The bucket of a model excavator is built up from flat strips between two 3 mm side plates, with their inner faces 40 mm apart. This strip closes its back and carries two ears, through which the bucket hangs and is turned. From the mouth edge, 20 mm is free before the next strip, which meets it at an angle. Each side plate has a slot of 5.9 x 2.9 mm centred 10 mm from the mouth edge. The ears are 3 mm plates at right angles to the strip, 11.5 mm to each side of its middle, each with a 5 x 3 mm tongue centred on the same line. Together they push or pull on the strip with about 13 N. The bucket holds cereal or beads and is built without glue; 10,000 strips a year.

The strip is both wall and bracket. As a bracket it bends between each ear and the nearer side plate, 8.5 mm away. That is 6.5 x 8.5 = 55 N mm at the ear's slot, where 14.6 mm of width is left, or 2.5 MPa in 3 mm plywood.

I laser-cut it, because the slots for the ears need square corners and a close fit. They measure 4.9 x 2.9 mm, 0.1 mm under the tongues, so the ears hold by the press fit; its grip against the pull is to be tested.

The body is 40 x 19.5 mm, which leaves 0.25 mm free at each long edge so that the next strip doesn't push it out of place. The gaps are far smaller than a bead. Tabs 6 mm wide pass through the side plates and end flush, 46 mm overall, with 0.4 mm chamfers to start them.

The part in build123d (millimetres):

```python
"""Back slat, drawn about its middle: y = 0 is the line of the slots, 10 mm from the mouth edge, and x = 0 is midway between the side plates."""

from build123d import *

T = 3  # plywood
GRIP = 0.1  # a slot is this much smaller than its tab; T is measured, and the programs posted again, for each batch of sheet
LEAD_IN = 0.4  # chamfer on the tabs' corners
SIDE_PLAY = 0.5  # between nested plates
TAB = 5  # tongues of the bucket's ears
BOOM_W = 26
STICK_W = BOOM_W - 2 * (T + SIDE_PLAY)
BUCKET_W = 46
BACK_SLAT_W = 20
SLAT_TAB, SLAT_GAP = 6, 0.5


def slot(tab):
    """Size of the slot that grips a tab."""
    return tab - GRIP, T - GRIP


class Tab(BaseSketchObject):
    """A tongue with lead-ins at its corners; it may run through a plate and stand out at both sides."""

    def __init__(self, width, height):
        with BuildSketch() as tongue:
            Rectangle(width, height)
            chamfer(tongue.vertices(), LEAD_IN)
        super().__init__(tongue.sketch)


CUT = Mode.SUBTRACT
EAR_Y = STICK_W / 2 + SIDE_PLAY + T / 2
width = BACK_SLAT_W
for_ears = True

with BuildPart() as plate:
    with BuildSketch():
        Rectangle(BUCKET_W - 2 * T, width - SLAT_GAP)
        Tab(BUCKET_W, SLAT_TAB)
        if for_ears:
            with GridLocations(2 * EAR_Y, 0, 2, 1):
                Rectangle(*slot(TAB), rotation=90, mode=CUT)
    extrude(amount=T)

result = plate.part
```
